A servo motor sticks out of the round mouth of a robot's elbow and needs a cover against dust, oil mist and knocks from fixtures.

Datum: the centre of the cover's sealing face, on the motor's axis.

- Mouth: 205 mm outside, 180 mm bore, with six M5 threads on a 193 mm circle, 15 mm deep. A gasket, 0.85 mm when squeezed, lies between.
- Motor: reaches 78 mm from the axis up to 20 mm out from the datum. From there its plugs reach 70 mm from the axis. The plugs' two leads come out of the mouth beside the motor, and reach 83.5 mm from the axis at the datum. It ends 81 mm out.
- The cover comes off for service of the motor and its plugs, with a hex key from outside.
- It moves with the arm, so mass counts.
- 300 a year.

A deep, round cup with screw bosses suits sand casting in A356. A spun sheet cup would be lighter, but it would dent when it hits a fixture.

The cup is 96 mm deep with a 5 mm end, so its inside lies 91 mm out and clears the motor by 10 mm. Its 5 mm wall leaves an 85 mm inner radius at the rim, against the motor's 78 mm and the leads' 83.5 mm. The leads have little more than 1 mm there, so they are tucked in against the motor before the cover goes on. Inside and outside both taper, so that the pattern and the core box draw.

A 206 mm flange covers the whole gasket, out to the mouth's 205 mm edge. Six bosses rise to 29 mm, where spot faces give the screw heads a flat seat. An M5 × 40 screw then reaches about 10 mm into the thread.

Only the rim is faced; the holes are drilled and spot faced. The cap is tumbled and painted.

The part in CadQuery (millimetres):

```python
"""Motor cap."""

import math
import cadquery as cq

DRAFT = 1.5
STOCK = 3
CLEAR = 5.5


def turned(profile):
    """The solid about Z of a half section with round corners (radius, height, corner radius)."""
    points = [p[:2] for p in profile]
    section = cq.Sketch().polygon([*points, points[0]])
    for x, y, *own in profile:
        if own:
            section = section.reset().vertices(cq.NearestToPointSelector((x, y, 0))).fillet(own[0])
    return cq.Workplane("XZ").placeSketch(section.reset()).revolve(360, (0, 0, 0), (0, 1, 0))


BARREL_D = 208
CAP_CIRCLE, CAP_HOLES = 193, 6
CAP_L, CAP_D, CAP_WALL, CAP_FLANGE, CAP_BOSS = 96, 180, 5, 9, 29


def cap_body():
    r, flange = CAP_D / 2, BARREL_D / 2 - 1
    boss = (
        cq.Workplane("XY")
        .placeSketch(cq.Sketch().rect(23, 13).vertices().fillet(6).reset())
        .extrude(CAP_BOSS + 2, taper=DRAFT)
        .val()
    )
    bosses = (
        cq.Workplane("XY")
        .polarArray(r + 1, 0, 360, CAP_HOLES)
        .eachpoint(lambda loc: boss.moved(loc))
    )
    skirt = turned([
        (0, -STOCK), (flange, -STOCK), (flange - 0.5, CAP_FLANGE + 2, 2),
        (r - 0.5, CAP_FLANGE + 2, 3), (r - 1, CAP_BOSS), (0, CAP_BOSS),
    ])

    def at_root(edge):
        """Whether an edge is where a boss meets the wall."""
        c = edge.Center()
        return 1 < c.z < CAP_BOSS + 3 and math.hypot(c.x, c.y) < r + 1

    return (
        turned([(0, 0), (r + 0.3, 0), (r - 2, CAP_L, 14), (0, CAP_L)])
        .union(bosses)
        .edges()
        .filter(at_root)
        .fillet(2)
        .union(skirt)
    )


def cap_room():
    r, top = CAP_D / 2 - CAP_WALL, CAP_L - CAP_WALL
    return turned([(0, -2 * STOCK), (r, -2 * STOCK), (r - 2, top, 9), (0, top)])


rim = cq.Workplane("XY").circle(BARREL_D / 2 + 3).extrude(-STOCK - 1)
holes = (
    cq.Workplane("XY")
    .workplane(offset=-0.5)
    .polarArray(CAP_CIRCLE / 2, 0, 360, CAP_HOLES)
    .circle(CLEAR / 2)
    .extrude(CAP_BOSS + 3.5)
)
seats = (
    cq.Workplane("XY")
    .workplane(offset=CAP_BOSS)
    .polarArray(CAP_CIRCLE / 2, 0, 360, CAP_HOLES)
    .circle(14 / 2)
    .extrude(STOCK + 1)
)

result = cap_body().cut(cap_room()).cut(rim).cut(holes).cut(seats)
```
